At both ends of a servo motor's rotor, a part is needed that can give up a little metal to balance it. It also stops the magnets endways and protects the thin glass band round them. It sits on a 22.03 mm shaft seat against the rotor core. The magnets reach 38 mm across and the band 38.4 mm. During assembly the rotor slides through a stator bore of 39.4 mm while its magnets pull it sideways. In service it turns at up to 3,600 rpm inside a plastic ring of 40.4 mm bore. In front there are 2 mm between a shaft collar and the core; behind the core, 3 mm of seat is left. 20,000 are needed a year.

The part touches the ends of magnets of alternating polarity, so steel would short their field. Aluminium 5052 does not, and it drills cleanly for balancing. A flat ring is all the job needs, so one compound die stamps bore and outline together and keeps them concentric.

The outside is 38.8 mm. That stands 0.2 mm proud of the band, so if the rotor is drawn against the stator the plate rubs first. It still leaves 0.3 mm all round in the bore.

The 21.95 mm bore is 0.08 mm tight on the seat, and the plate stays put without a fastener. A thickness of 2 mm fits the space and leaves enough metal for shallow drillings.

CAD program (CadQuery, mm):

```python
"""Balancing plate."""

import cadquery as cq

PLATE_D, PLATE_BORE, PLATE_T = 38.8, 21.95, 2

result = (
    cq.Workplane("XY")
    .circle(PLATE_D / 2)
    .circle(PLATE_BORE / 2)
    .extrude(PLATE_T)
)
```
